In a servo's reduction train this compound gear turns at 2,000 rpm on a fixed, greased steel pin of 1.5 mm (m6), takes 2.3 N of tooth force from the motor pinion and passes on about 16 mN m at stall.
Taking the 3.4 mm thrust pad under it as z = 0, the motor pinion (10 teeth, module 0.3, shift 0.4) spans z -0.2 to 1.4 and the wheel to be driven (42 teeth, module 0.35) spans z 1.35 to 3.05, both on one axis 9.1 mm away; the ratios are 5.1 and 4.2, and another gear rests on this one at z 3.4.
A grease well 8 mm across surrounds the pad, a fixed bridge limits the radius to 7.98 mm, and above z 2.9 a neighbouring wheel leaves 2.42 mm; outdoor use from -10 to 45 °C, 100,000 a year.

Speed and a close bore matter more here than strength. Acetal runs well on greased steel and hardly swells in damp, so the 1.54 mm bore keeps its 0.04 mm of play. Injection moulding gives both sets of teeth on one axis.

The ratios give 51 teeth of module 0.3 below and 10 teeth of module 0.35 above. The wheel is 15.6 mm over the tips and passes under the bridge. It is only 1 mm thick, which 2.3 N allows and which keeps it 0.35 mm below the next wheel. The backlash of 0.08 mm is taken from the wheel's teeth, so the motor pinion keeps its full ones.

The small pinion runs up to z 3.4, where its end face carries the gear above. Its profile is shifted by 0.4 module against undercut, and its tip radius of 2.24 mm clears the neighbouring wheel.

Three gates fill the gear evenly. They sit in 0.15 mm dimples of the underside, over the grease well, so a stub can't rub on the deck.

CAD program (CadQuery, mm):

```python
"""First gear."""

import math
import cadquery as cq

STAGES = [
    (0.3, 10, 51, 0.4, (0, 0.08)),
    (0.35, 10, 42, 0.4, (0, 0.06)),
    (0.4, 10, 35, 0.3, (0.02, 0.025)),
    (0.5, 11, 33, 0.35, (0.045, 0)),
]
PRESSURE_ANGLE, FLANK_DEPTH = 20, 0.8  # so many modules down, the flanks run into a fully rounded root
CENTRE_X, PIN_PITCH = 11.1, 9.1
CENTRES = [PIN_PITCH, PIN_PITCH, PIN_PITCH, CENTRE_X]
PIN_D = 1.5
PIN_LEAD_IN = 0.15
PIN_PLAY = 0.04
GEAR_GAP = 0.35
FACE_1 = 1
FACE_2 = 1.7
GEAR_1_Z = 23.7
GEAR_2_Z = GEAR_1_Z + FACE_1 + GEAR_GAP
GEAR_3_Z = GEAR_2_Z + FACE_2 + GEAR_GAP
WELL_D = 8
WELL_DEPTH = 0.2
GATE_COUNT = 3
DIMPLE_D = 1.1
DIMPLE_H = 0.15
GATES_1_R = 2.8


def level(z):
    return cq.Workplane("XY", origin=(0, 0, z))


def toothing(stage, wheel):
    """Module, teeth, profile shift and thinning. The wheel's shift suits the centre distance."""
    module, pinion_teeth, wheel_teeth, shift, backlash = STAGES[stage]
    if wheel:
        return module, wheel_teeth, CENTRES[stage] / module - (pinion_teeth + wheel_teeth) / 2 - shift, backlash[1]
    return module, pinion_teeth, shift, backlash[0]


def tip_radius(stage, wheel):
    module, count, shift, _ = toothing(stage, wheel)
    return module * (count / 2 + 1 + shift)


def dimples(z, radius):
    """Hollows for the stubs of the gates, in a face whose normal points into the gear."""
    hollow = cq.Solid.makeCone(DIMPLE_D / 2, DIMPLE_D / 2 - DIMPLE_H, DIMPLE_H)
    return level(z).polarArray(radius, 0, 360, GATE_COUNT).eachpoint(hollow)


def teeth(z, stage, wheel, mate):
    """Involute outline of a stage's wheel or pinion. Toward its mate (degrees) a wheel has a tooth, a pinion a gap."""
    module, count, shift, thinning = toothing(stage, wheel)
    alpha, pitch = math.radians(PRESSURE_ANGLE), 2 * math.pi / count
    base = module * count / 2 * math.cos(alpha)
    foot, tip = module * (count / 2 - FLANK_DEPTH + shift), tip_radius(stage, wheel)
    half = (math.pi / 2 + 2 * shift * math.tan(alpha) - thinning / module) / count + math.tan(alpha) - alpha
    first, last = (math.sqrt((r / base) ** 2 - 1) for r in (max(base, foot), tip))
    rolls = [first + (last - first) * k / 4 for k in range(5)]
    flank = [(base * math.hypot(1, roll), half - roll + math.atan(roll)) for roll in rolls]
    at = lambda r, angle: (r * math.cos(angle), r * math.sin(angle))
    turns = [math.radians(mate) + pitch * (k if wheel else k + 0.5) for k in range(count)]
    root = flank[0][1]
    outline = level(z).moveTo(*at(foot, turns[0] - root))
    for turn in turns:
        if foot < base:
            outline = outline.lineTo(*at(base, turn - half))
        outline = (
            outline.spline([at(r, turn - angle) for r, angle in flank[1:]], includeCurrent=True)
            .threePointArc(at(tip, turn), at(tip, turn + flank[-1][1]))
            .spline([at(r, turn + angle) for r, angle in flank[-2::-1]], includeCurrent=True)
        )
        if foot < base:
            outline = outline.lineTo(*at(foot, turn + half))
        outline = outline.tangentArcPoint(at(foot, turn + pitch - root), relative=False)
    return outline.close()


GEAR_BORE = PIN_D + PIN_PLAY

height = GEAR_3_Z - GEAR_1_Z
well = level(FACE_1).circle(tip_radius(0, True) - 1.6).circle(WELL_D / 2).extrude(-WELL_DEPTH)
gear = (
    teeth(0, 0, True, 0)
    .extrude(FACE_1)
    .cut(well)
    .union(teeth(FACE_1, 1, False, 0).extrude(height - FACE_1))
    .cut(dimples(0, GATES_1_R))
    .faces(">Z")
    .workplane(origin=(0, 0, height))
    .cskHole(GEAR_BORE, PIN_D + 2 * PIN_LEAD_IN, 90)
)

result = gear
```
